Two sprung pieces press on the rotor of a motor switch from opposite sides. They hold it back while the knob winds a spring, then help to throw it on. One design must serve both sides. Distances are from the rotor's axis.

- Ride on a greased, glass-filled nylon rotor. Its radius is 4.7 mm between two lobes, whose crests push the piece 3 mm outward.
- Slide radially in a channel 12 mm wide and 12.5 mm high, with side ribs from 6.5 to 16.3 mm.
- Take a coil spring of 1.2 mm wire, 9.5 mm outside, with 4.5 coils in all. It rests on a wall at 17 mm and is 9.75 mm long when the piece is in. It pushes with 31 N there and 74 N at full lift.
- At assembly the spring first presses the piece onto a 7 mm stem. The rotor, slid along the stem from the rear, must then push it back without a tool.
- Make 40,000 a year.

Acetal is chosen because the piece rubs on the rotor and in its channel at every operation, and it slides well on nylon. It is injection moulded in a straight pull.

The working face is a ridge 6.6 mm wide that slopes 21 degrees to each side, with a 1 mm round on top. Once a crest has crossed it, the slope turns the spring's push into a sideways one: 74 x tan 21° = 28 N before friction. Turned half round the rotor's axis, the same piece works on the other side.

The spring sits in a pocket 5.3 mm deep. Behind a solid block of this 7.8 mm length, only 17 - 12.55 = 4.45 mm would be left for it, less than its solid length of 4.5 x 1.2 = 5.4 mm.

The body is 11.8 mm wide, with 0.1 mm of play at each side. A ramp on the rear edge, 3 mm long and 1.9 mm deep, starts outside the rotor's 4.7 mm radius, so the rotor wedges the slider back as it goes in.

The model, in build123d:

```python
"""Detent slider.

The origin is the ridge's point before rounding, 4.75 mm from the rotor's axis when the piece is in.
Z points outward along the slide, X to the rear.
"""

from math import radians, tan
from build123d import *

DRAFT = 0.6
CUT = Mode.SUBTRACT
RIM_Z = 42.5
LOBE_Z = 54.9
SLIDER_X, SLIDER_W, SLIDER_L, SLIDER_SEAT, SLIDER_Z, RIDGE_W, RIDGE_SLOPE = 4.75, 11.8, 7.8, 2.5, (RIM_Z + 0.1, LOBE_Z - 0.1), 6.6, 21
DETENT_SEAT_X = 17
DETENT_SPRING = (1.2, 9.5, 2.5, 11.9, DETENT_SEAT_X - SLIDER_X - SLIDER_SEAT)


def drafted(sketch, z, mode=Mode.ADD, taper=DRAFT):
    """Extrudes an outline from z[0] to z[1]; it narrows on the way."""
    with BuildPart() as prism:
        extrude(sketch, abs(z[1] - z[0]), dir=(0, 0, 1), taper=taper)
    add(Pos(0, 0, z[0]) * (prism.part if z[1] > z[0] else prism.part.mirror(Plane.XY)), mode=mode)


def post(d, spots, z, mode=Mode.ADD):
    """Drafted round posts or holes."""
    with BuildSketch() as outline:
        with Locations(list(spots)):
            Circle(d / 2)
    drafted(outline.sketch, z, mode)


height, shoulder = SLIDER_Z[1] - SLIDER_Z[0], RIDGE_W / 2 * tan(radians(RIDGE_SLOPE))
with BuildPart() as slider:
    with BuildSketch(mode=Mode.PRIVATE) as block:
        RectangleRounded(height, SLIDER_W, 0.8)
    drafted(block.sketch, (SLIDER_L, 0))
    with BuildSketch(Plane.YZ) as ridge:
        with BuildLine():
            Polyline((0, 0), (RIDGE_W / 2, shoulder), (SLIDER_W, shoulder), (SLIDER_W, SLIDER_L), (0, SLIDER_L))
            mirror(about=Plane.YZ)
        make_face()
        fillet(ridge.vertices().sort_by(Axis.Y)[0], 1)
    extrude(amount=height, both=True, mode=Mode.INTERSECT)
    with BuildSketch(Plane.XZ):  # the rotor, going in, wedges it back by this ramp
        Polygon((height / 2 - 3, 0), (height / 2, 0), (height / 2, 1.9), align=None)
    extrude(amount=SLIDER_W, both=True, mode=CUT)
    post(DETENT_SPRING[1] + 0.4, [(0, 0)], (SLIDER_L, SLIDER_SEAT), CUT)

result = slider.part
```
